- Carries one side of a robot's wrist in the forearm's fork, with a fast cross shaft running through it.
- Datum: the wrist's side face, z = 0, outward. That face has a 61 mm bore and six M3 threads on a 67.5 mm circle.
- The fork's cheek starts at z = 11. The part goes in from outside through the cheek's 75 mm bore, which then takes the wrist bearing's holder, from z = 10.5 outward.
- Wrist bearing, 40 x 52 x 7, from z = 18 to 25. A plate 43 mm across holds it and the outer shaft bearing from outside, by three M3 screws on a 30 mm circle.
- Shaft bearings: 8 x 19 x 6 at z = 5 to 11, free to float, and 8 x 22 x 7 at 18 to 25, which locates the shaft. A 10 x 20 x 5 lip seal goes between them: grease inside, a dry belt outside.
- A gear hub, 24 mm across, turns at up to z = 1.
- Shaft 5,020 rpm; up to 750 N across the wrist bearing. Keep it light. 400 a year.

Three bearings and a seal share one axis here, so alignment matters more than strength. The 750 N bends the 43 mm neck by under 2 MPa. I turn it from 7075, which is light and holds small threads, and finish all bearing and seal seats in one chucking.

Outside, a 60.96 mm spigot centres it in the wrist. A 74 mm flange, 5 mm thick, passes the cheek's bore with 0.5 mm a side, takes the six screws and stays 5.5 mm off the holder. The neck ends at a shoulder for the wrist bearing, on a 40.01 mm seat that grips the inner ring.

Inside, a 27 mm mouth clears the gear hub. The 19.02 mm bore lets the inner bearing slide as the shaft warms. Next come 20 mm for the seal and 22.02 mm for the outer bearing, whose shoulder and end plate fix it. The bores step up outward, so the seal goes in from the open end. The three M3 threads sit in the 9 mm wall between the two outer bearings.

The model, in build123d:

```python
"""Trunnion. The outer bearing is clamped in it and locates the cross shaft, the inner one floats, and the lip seal between them keeps the grease off the belt."""

import math
from collections import namedtuple
from types import SimpleNamespace as Sizes
from build123d import *

def top(z, x=0, y=0):
    return Plane((x, y, z), (1, 0, 0), (0, 0, 1))


def right(y, x=0, z=0):
    return Plane((x, y, z), (1, 0, 0), (0, -1, 0))


def polar(radius, angle):
    return radius * math.cos(math.radians(angle)), radius * math.sin(math.radians(angle))


def ring(circle, count, start=None):
    """Evenly spaced spots on a bolt circle, half a step off the u axis unless a start is given."""
    return [polar(circle / 2, (180 / count if start is None else start) + 360 * k / count) for k in range(count)]


Holes = namedtuple("Holes", "face spots d depth head sink", defaults=(0, 0))  # drilled, with a counterbore of that head and sink
Taps = namedtuple("Taps", "face spots d depth pitch", defaults=(0,))  # depth of full thread; coarse unless a pitch is given
PITCH = {3: 0.5, 4: 0.7, 5: 0.8, 6: 1, 8: 1.25, 10: 1.5, 12: 1.75, 14: 2}
CLEAR = {3: 3.4, 4: 4.5, 5: 5.5, 6: 6.6, 8: 9, 10: 11, 12: 13.5, 14: 15.5}
DRILL_POINT = 140
RUN_OUT = 3  # pitches of drilled hole under a thread
FIT, GAP, LEAD = 0.04, 0.1, 0.5  # play of the spigot, play of a spacer on the shaft, chamfer unless another is given
SEAT_PRESS = 0.01
RING_SLIDE, FLOAT = 0.02, 1  # play of the shaft bearings' outer rings in their bores (G7); the inner bearing stands so far from the seal
WRIST_BEARING = (40, 52, 7)
INNER_BEARING = (8, 19, 6)
OUTER_BEARING = (8, 22, 7)
SHAFT_SEAL = (10, 20, 5)
TRUNNION_D = 74
WRIST_RIGHT = -36
WRIST_ROOM = 61  # holds the mitre gears
MITRE = Sizes(module=1.5, teeth=20, face=7, spiral=35, back=37, hub=24, hub_long=18, bore=8, backlash=0.06, screw_z=30)
TRUNNION_PLATE = 5
TRUNNION_END = 25
RETAINER_D = 43
WRIST_TRUNNION_TAPS = Taps(right(WRIST_RIGHT), ring(67.5, 6), 3, 8)


def fillet_points(points, radius=0):
    """For each corner of a closed polygon, the corner itself or the start, middle and end of the arc that rounds it."""
    out = []
    for before, here, after in zip(points[-1:] + points[:-1], points, points[1:] + points[:1]):
        corner, r = Vector(here[:2]), here[2] if len(here) > 2 else radius
        a, b = (Vector(before[:2]) - corner).normalized(), (Vector(after[:2]) - corner).normalized()
        half = math.acos(max(-1, min(1, a.dot(b)))) / 2
        if not r or half > math.radians(88):
            out.append([corner])
        else:
            run = r / math.tan(half)
            out.append([corner + a * run, corner + (a + b).normalized() * (r / math.sin(half) - r), corner + b * run])
    return out


def outline(points, radius=0):
    """A sketch from the corners of a polygon; a third number rounds that corner."""
    area = sum(a[0] * b[1] - a[1] * b[0] for a, b in zip(points, points[1:] + points[:1]))
    bends, edges = fillet_points(points if area > 0 else points[::-1], radius), []
    for bend, following in zip(bends, bends[1:] + bends[:1]):
        if len(bend) == 3:
            edges.append(Edge.make_three_point_arc(*bend))
        if (following[0] - bend[-1]).length > 1e-5:
            edges.append(Edge.make_line(bend[-1], following[0]))
    return Face(Wire(edges))


def turned(profile, face=Plane.XY):
    """A half section (radius, height) revolved about the face's normal."""
    with BuildPart() as part:
        revolve(Plane.XZ * outline(profile), Axis.Z)
    return part.part.moved(face.location)


def broken(profile, size=LEAD):
    """An anticlockwise half section with its square outer corners chamfered."""
    out = []
    for before, here, after in zip(profile[-1:] + profile[:-1], profile, profile[1:] + profile[:1]):
        corner = Vector(here)
        a, b = Vector(before) - corner, Vector(after) - corner
        if here[0] > 0 and abs(a.dot(b)) < 1e-6 and b.cross(a).Z > 0 and min(a.length, b.length) > 2 * size:
            out += [tuple(corner + way.normalized() * size)[:2] for way in (a, b)]
        else:
            out.append(here)
    return out


def stepped(outside, inside):
    """A half section from its outer and inner steps, each (diameter, from, to) and rising."""
    side = lambda steps: [(d / 2, z) for d, low, high in steps for z in sorted({low, high})]
    return side(outside) + side(inside)[::-1]


def cut_at(face, spots, tool):
    with Locations(face), Locations(*spots):
        add(tool, mode=Mode.SUBTRACT)


def point(d):
    return d / 2 / math.tan(math.radians(DRILL_POINT / 2))


def pitch_of(taps):
    return taps.pitch or PITCH[taps.d]


def core_of(taps):
    """The tap drill, and how deep it goes at its full diameter."""
    return round(taps.d - pitch_of(taps), 1), taps.depth + RUN_OUT * pitch_of(taps)


def drill(*patterns):
    for holes in patterns:
        mouth = [(holes.head / 2, 0), (holes.head / 2, -holes.sink), (holes.d / 2, -holes.sink)] if holes.head else [(holes.d / 2, 0)]
        cut_at(holes.face, holes.spots, turned([(0, 0), *mouth, (holes.d / 2, -holes.depth), (0, -holes.depth - point(holes.d))]))


def tap(*patterns):
    for taps in patterns:
        core, deep = core_of(taps)
        cut_at(taps.face, taps.spots, turned([(0, 0), (taps.d / 2, 0), (taps.d / 2, -taps.depth), (core / 2, -taps.depth), (core / 2, -deep), (0, -deep - point(core))]))


BEARING_Z = TRUNNION_END - WRIST_BEARING[2]
SPACER = (OUTER_BEARING[0] + GAP, 11, 4)  # bore, outside, length
INNER_BEARING_Z, OUTER_BEARING_Z = WRIST_RIGHT + MITRE.back + SPACER[2], TRUNNION_END - OUTER_BEARING[2]
COLLAR_Z = INNER_BEARING_Z + INNER_BEARING[2]
SHAFT_SEAL_Z = COLLAR_Z + FLOAT
TRUNNION = broken(stepped([(WRIST_ROOM - FIT, -3, 0), (TRUNNION_D, 0, TRUNNION_PLATE), (RETAINER_D, TRUNNION_PLATE, BEARING_Z), (WRIST_BEARING[0] + SEAT_PRESS, BEARING_Z, TRUNNION_END)],
                          [(MITRE.hub + 3, -3, 3), (INNER_BEARING[1] + RING_SLIDE, 3, SHAFT_SEAL_Z), (SHAFT_SEAL[1], SHAFT_SEAL_Z, OUTER_BEARING_Z),
                           (OUTER_BEARING[1] + RING_SLIDE, OUTER_BEARING_Z, TRUNNION_END)]), 0.3)
TRUNNION_HOLES = Holes(top(TRUNNION_PLATE), WRIST_TRUNNION_TAPS.spots, CLEAR[3], TRUNNION_PLATE + 0.5)
TRUNNION_TAPS = Taps(top(TRUNNION_END), ring(30, 3), 3, 7.5)

with BuildPart() as part:
    revolve(Plane.XZ * outline(TRUNNION), Axis.Z)
    drill(TRUNNION_HOLES)
    tap(TRUNNION_TAPS)

result = part.part
```
